Two of these, face to face, make the whistle in the cap of a kettle's spout. The datum is the spout's axis.

- Spout mouth: a flat steel ring, 26 to 27 mm across. The lower plate closes on it, metal to metal, and may dip inside.
- Cap: a round recess 29.7 mm across. On one side a notch, 6.8 mm wide, runs out through the recess's wall, and in it there is a pilot hole for a 2.2 mm screw, 17 mm from the axis. On the other side a slot, 4.4 mm wide and 1 mm high, reaches past 16 mm.
- Both plates are the same piece, one turned over.
- The steam path is never shut. It should pass the steam of a 0.8 kW boil, 0.35 g/s, below 3 kPa.
- Wet steam at 100 °C.
- 200,000 a year, two to a kettle.

A whistle of this kind needs a small chamber with two holes in line. One dished plate, used twice, gives both from a single press tool. It is 304 sheet, 0.4 mm thick, and the pair is laser welded round the edge into a capsule.

The dish rises 2.8 mm, which sets the two holes 5.6 mm apart. It starts at 11 mm radius, inside the spout's bore of 13 mm radius, so the flat rim outside it can lie on the mouth. The rim ends at 14.7 mm radius, 0.15 mm clear of the cap's recess.

Each hole is 4 mm. Steam at 0.35 g/s and 0.6 kg/m³ passes its 12.6 mm² at about 46 m/s. The pressure that this takes and the tone still have to be tried.

A tab with a 2.4 mm hole takes the screw. Opposite it a nose, 4 mm wide, reaches to 16 mm and sits in the slot, so one screw holds the capsule at both sides.

CAD program (CadQuery, mm):

```python
"""Whistle plate."""

import math

import cadquery as cq

THIN = 0.4  # thickness of the sheet
PLATE_R, DISH_R, DISH_FLAT, DISH_H, WHISTLE_D = 14.7, 11, 6, 2.8, 4
BEND_R = 2
NOSE_R = 16
NOSE_W = 4
TAB_AT = 17
TAB_W = 6.4
TAB_HOLE = 2.4


def dished_sheet():
    slope = math.atan2(DISH_H, DISH_R - DISH_FLAT)
    sin, cos = math.sin(slope), math.cos(slope)
    setback = BEND_R * math.tan(slope / 2)  # from a corner to the ends of its bend
    run, drop = setback * cos, setback * sin
    across, up = THIN * sin, THIN * cos  # through the sheet on the slope

    return (
        cq.Workplane("XZ")
        .moveTo(0, DISH_H)
        .lineTo(DISH_FLAT - setback, DISH_H)
        .tangentArcPoint((DISH_FLAT + run, DISH_H - drop), relative=False)
        .lineTo(DISH_R - run, drop)
        .tangentArcPoint((DISH_R + setback, 0), relative=False)
        .lineTo(2 * PLATE_R, 0)
        .lineTo(2 * PLATE_R, THIN)
        .lineTo(DISH_R + setback, THIN)
        .tangentArcPoint((DISH_R - run + across, drop + up), relative=False)
        .lineTo(DISH_FLAT + run + across, DISH_H - drop + up)
        .tangentArcPoint((DISH_FLAT - setback, DISH_H + THIN), relative=False)
        .lineTo(0, DISH_H + THIN)
        .close()
        .revolve(360, (0, 0, 0), (0, 1, 0))
    )


tab = (
    cq.Workplane("XY")
    .center(-PLATE_R, 0)
    .slot2D(2 * (TAB_AT - PLATE_R) + TAB_W, TAB_W)
    .extrude(2 * DISH_H)
)
nose = (
    cq.Workplane("XY")
    .box(NOSE_R, NOSE_W, 2 * DISH_H, centered=(False, True, False))
    .edges("|Z")
    .fillet(2 * THIN)
)
outline = cq.Workplane("XY").circle(PLATE_R).extrude(2 * DISH_H).union(tab).union(nose)

whistle_hole = cq.Workplane("XY").circle(WHISTLE_D / 2).extrude(2 * DISH_H)
tab_hole = cq.Workplane("XY").center(-TAB_AT, 0).circle(TAB_HOLE / 2).extrude(2 * DISH_H)

plate = dished_sheet().intersect(outline).cut(whistle_hole).cut(tab_hole)

result = plate
```
